A heated food cabinet needs a roof over the heater unit on its ceiling. With the origin at the plan centre and at the roof's lower rim, the cabinet's wall reaches ±218 mm at the sides and rear and rises to z = 21, where six M4 screws hold the roof at z = 13 (sides y = ±163, rear x = ±65). A metal heat shield, x = ±80, has its flat top at z = 126 from y = -120 to 90 and slopes down to y = -190 and 174 at the ceiling; a cable cap 13.5 across stands at x = 221, y = -205.5 up to z = 8. The roof may rise 300 mm above its rim, meets radiant heat inside and hands outside, must not feed a fire, and is needed 2,000 times a year.

Heat, hands and fire risk point to a flame-retardant plastic. I choose V0 polycarbonate, vacuum formed in one piece, so there are no seams to close. It is 2.8 mm thick after forming. The surface is about 1.85 times the footprint, so the starting sheet must be thicker.

A pyramid follows the sloping shield and comes off its tool easily. Its sides rise at 56° from a half-width of 205 mm. Carried on to a point they would reach 30 + 205 × 201 / 135 = 335 mm, over the limit, so I cut the top flat at 231 mm, 140 mm square. At the shield's front brow, where roof and shield are closest, about 14 mm of air remains.

The 30 mm skirt has 3° of draft and clears the wall by 0.5 mm at the wall's top edge. Ridges have an 8 mm outside radius, so the sheet doesn't thin at a sharp edge. The screw holes are 6 mm, to let the plastic grow. A notch 15.9 mm wide and 8.5 mm high clears the cable cap.

CAD program (FreeCAD, mm):

```python
"""Canopy."""

import FreeCAD as App
import Part
from FreeCAD import Vector
from math import atan, radians, tan

PANEL = 5
HALF = 213
CEILING = 373
WALL_H = 394
WALL = HALF + PANEL
SIDE_Y = 163
HIGH_Z = 386
REAR_X = (-65, 65)  # upper screws at the rear
CAP_AT = (8, 7.5)
NOTCH_D, NOTCH_H = 25.4 * 5 / 8, 8.5  # the skirt's notch over the cap
CANOPY_T = 2.8  # as thinned by forming
CANOPY_H, SKIRT_H, SKIRT_HOLE, SKIRT_PLAY = 231, 30, 6, 0.5
SKIRT_DRAFT = 3  # to leave the forming tool
ROOF_BASE, ROOF_TOP, RIDGE_R, VALLEY_R = 205, 70, 8, 5
SKIRT = WALL + SKIRT_PLAY + CANOPY_T + (WALL_H - CEILING) * tan(radians(SKIRT_DRAFT))


def rounded_frustum(base, top, z, height, radius):
    """A square frustum, given by its half widths, rounded except around its base."""
    frustum = Part.makeWedge(
        -base, z, -base, -top, -top, base, z + height, base, top, top
    ).rotated(Vector(0, 0, 0), Vector(1, 0, 0), 90)
    edges = [e for e in frustum.Edges if e.CenterOfMass.z > z + 1]
    return frustum.makeFillet(radius, edges)


def canopy_form(inset):
    """The solid inside the canopy's outer face (inset 0) or its inner face."""
    slope = atan((CANOPY_H - SKIRT_H) / (ROOF_BASE - ROOF_TOP))
    shoulder = SKIRT_H - inset
    skirt_half = SKIRT - inset
    roof_half = ROOF_BASE - inset * tan(slope / 2)
    skirt = rounded_frustum(
        skirt_half,
        skirt_half - shoulder * tan(radians(SKIRT_DRAFT)),
        0,
        shoulder,
        RIDGE_R - inset,
    )
    roof = rounded_frustum(
        roof_half,
        roof_half - (ROOF_BASE - ROOF_TOP),
        shoulder,
        CANOPY_H - SKIRT_H,
        RIDGE_R - inset,
    )
    form = skirt.fuse(roof)
    # the ledge around the roof is the only face with an inner wire
    ledge = next(f for f in form.Faces if len(f.Wires) == 2)
    valley = min(ledge.Wires, key=lambda w: w.Length)
    return form.makeFillet(VALLEY_R + inset, valley.Edges)


side_holes = [
    Part.makeCylinder(
        SKIRT_HOLE / 2,
        2 * (SKIRT + PANEL),
        Vector(-SKIRT - PANEL, y, HIGH_Z - CEILING),
        Vector(1, 0, 0),
    )
    for y in (-SIDE_Y, SIDE_Y)
]
rear_holes = [
    Part.makeCylinder(
        SKIRT_HOLE / 2,
        2 * PANEL,
        Vector(x, SKIRT - PANEL, HIGH_Z - CEILING),
        Vector(0, 1, 0),
    )
    for x in REAR_X
]
notch = Part.makeCylinder(
    NOTCH_D / 2, NOTCH_H, Vector(HALF + CAP_AT[0], CAP_AT[1] - HALF, 0)
)

result = canopy_form(0).cut(canopy_form(CANOPY_T))
for tool in side_holes + rear_holes + [notch]:
    result = result.cut(tool)

Part.show(result)
```
